- Upper half of the joint that holds two folding blades to a drone's propeller hub. The hub is the lower half.
- Datum: the rotor's axis, and the top of the hub's centre rib (56 x 12 mm), on which this part lies. The rib has an M4 thread in its middle.
- Blade pivots: 41 mm either side of the axis. At each, a steel bush 7.97 mm across stands 2 mm above the datum, with an M5 screw through it into the hub.
- Under it at each pivot: a nylon washer, 16 mm across, on which the blade turns. It needs flat backing.
- Load: each blade pulls outward with 1.8 kN at 3,840 rpm, shared with the hub.
- It spins, so it must be light and symmetrical.
- 1,200 a year, outdoors.

If only the hub held the bushes, the blades' pull would tilt them. The strap ties their upper ends together, and the two pulls cancel within it.

Each bush sits in an 8 mm seat, 2 mm deep, so the pull goes through the bush and not the screw. At an even share, 900 N on 8 x 2 mm is 56 MPa. Above the seat only a 5.5 mm hole remains, so the M5 screw clamps strap and bush together.

The plate is 4 mm thick. Round ends, 22 mm across, back the whole washer. Between them runs a 15 mm beam, with an 18 mm boss round the middle screw. Two slots, 19 x 5 mm, save about 2 g and leave 10 x 4 = 40 mm², the weakest section. It sees 23 MPa, or 45 if the strap took the whole pull. 6061-T6 yields at about 240.

The outline is flat, so it is laser-cut from plate. Only the seats are milled, because they set the blades' positions.

The model, in CadQuery:

```python
"""Hub strap."""

import cadquery as cq

CLEAR = {3: 3.4, 4: 4.5, 5: 5.5}
PIVOT_X = 41
ROOT_R = 11
BUSH_D = 8
HUB_BEAM = 15
STRAP_T = 4
STRAP_SLOT = (18.5, 19, 5)
STRAP_SEAT = 2
PIVOTS = [(-PIVOT_X, 0), (PIVOT_X, 0)]


def hub_beam(boss, thickness):
    return (
        cq.Workplane("XY")
        .rect(2 * PIVOT_X, HUB_BEAM)
        .extrude(thickness)
        .pushPoints(PIVOTS)
        .circle(ROOT_R)
        .extrude(thickness)
        .pushPoints([(0, 0)])
        .circle(boss)
        .extrude(thickness)
        .edges("|Z")
        .filter(lambda e: abs(abs(e.Center().y) - HUB_BEAM / 2) < 0.01)
        .fillet(4.5)
    )


strap = (
    hub_beam(9, STRAP_T)
    .pushPoints([(-STRAP_SLOT[0], 0), (STRAP_SLOT[0], 0)])
    .slot2D(*STRAP_SLOT[1:])
    .cutThruAll()
    .pushPoints(PIVOTS)
    .circle(CLEAR[5] / 2)
    .cutThruAll()
    .pushPoints([(0, 0)])
    .circle(CLEAR[4] / 2)
    .cutThruAll()
    .pushPoints(PIVOTS)
    .circle(BUSH_D / 2)
    .cutBlind(STRAP_SEAT)
)

result = strap
```
